Behind each rear wheel of an indoor wheelchair, the body has an opening toward the electronics. A liner has to keep the tyre's spray out. There is one on the left and one on the right, so 100 a year.

Datum: the wheel's axis, at the outer face of the steel plate that carries the drive.

- The opening reaches 155 mm ahead of the axis and 61 mm above it. It is cut in the body's side panel, whose inner face stands 21.5 mm outboard of the datum. Below, a frame rail's top edge lies 24.5 mm under the axis.
- From 46 mm ahead to 46 mm behind, the steel plate itself lies behind the opening and reaches 85 mm above the axis. Only the part ahead of it is to be lined. There the plate has a window to save weight, 20 mm in diameter, 66 mm ahead of the axis and 7 mm above it.
- The drive's round flange, 120 mm in diameter, stands on the axis.
- The steel plate has M4 threads 95 mm ahead and 19 below, and 49 mm ahead and 58 above.
- The tyre turns 45 mm outboard.
- Water and grit only; no other load.

Nothing but spray hits this part, so a flat sheet is strong enough. I cut it by laser from 2 mm ABS, which does not rust and needs no paint or tool.

It has to lap every edge of the opening, because water creeps round a butt joint. The sheet runs to 185 mm ahead of the axis and 88 mm above it, 30 and 27 mm past the opening. Its lower edge drops 2.5 mm below the rail's top. At the rear it ends 40 mm ahead of the axis and so laps the steel plate by 6 mm.

This lap alone does not keep all the spray out. The side panel stands 21.5 - 2 = 19.5 mm outboard of the sheet, and drops that fly in aslant pass through that gap, round the front and upper edges. They also pass over the top of the steel plate, which stands 21.5 mm from the panel. So I ask the side panel's designer for a strip of soft closed-cell foam, 15 mm wide and 25 mm thick, bonded to the panel's inner face along the opening's front and upper edges, as far as 46 mm behind the axis, and cut out round the panel's screw bosses. The sheet's laps of 30 and 27 mm have room for its full width. The strip is 25 - 19.5 = 5.5 mm too thick for the gap at the sheet and 25 - 21.5 = 3.5 mm at the plate, so it bears on both; the foam and the thin sheet give way by that much.

The corner toward the wheel's axis is cut to a radius of 62 mm, which clears the drive's flange by 2 mm. That gap runs across the window in the steel plate and leaves a slit there, 2 mm wide and some 16 mm long, open to the electronics. So I ask the plate's designer to leave this window out, which adds 15 g of steel; the gap then ends on the solid plate. Two 4.5 mm holes take the M4 screws. Since the sheet is flat and plain on both faces, it can be turned over, and one shape serves left and right.

The model, in CadQuery, draws only the liner; the foam strip belongs to the side panel's drawing, and the window to the steel plate's:

```python
"""Arch liner. The origin lies on the floor, 127 mm under the wheel's axis; x points to the rear and y up, and the sheet's faces are z = 0 and z = 2."""

import cadquery as cq

WHEEL_R = 127
CLEAR = {3: 3.4, 4: 4.5, 5: 5.5, 6: 6.6, 8: 9, 10: 11}  # ISO 273 clearance holes
LINER_Y, LINER_Z, LINER_T, LINER_R, LINER_SCREWS = (-185, -40), (100, 215), 2, 62, [(-95, 108), (-49, 185)]  # keeps the tyre's spray off the boards

liner = (
    cq.Workplane("XY", origin=(LINER_Y[0], LINER_Z[0], 0))
    .box(LINER_Y[1] - LINER_Y[0], LINER_Z[1] - LINER_Z[0], LINER_T, centered=False)
    .edges("|Z")
    .fillet(4)
    .cut(cq.Workplane("XY").moveTo(0, WHEEL_R).circle(LINER_R).extrude(LINER_T))
    .cut(cq.Workplane("XY").pushPoints(LINER_SCREWS).circle(CLEAR[4] / 2).extrude(LINER_T))
)

result = liner
```
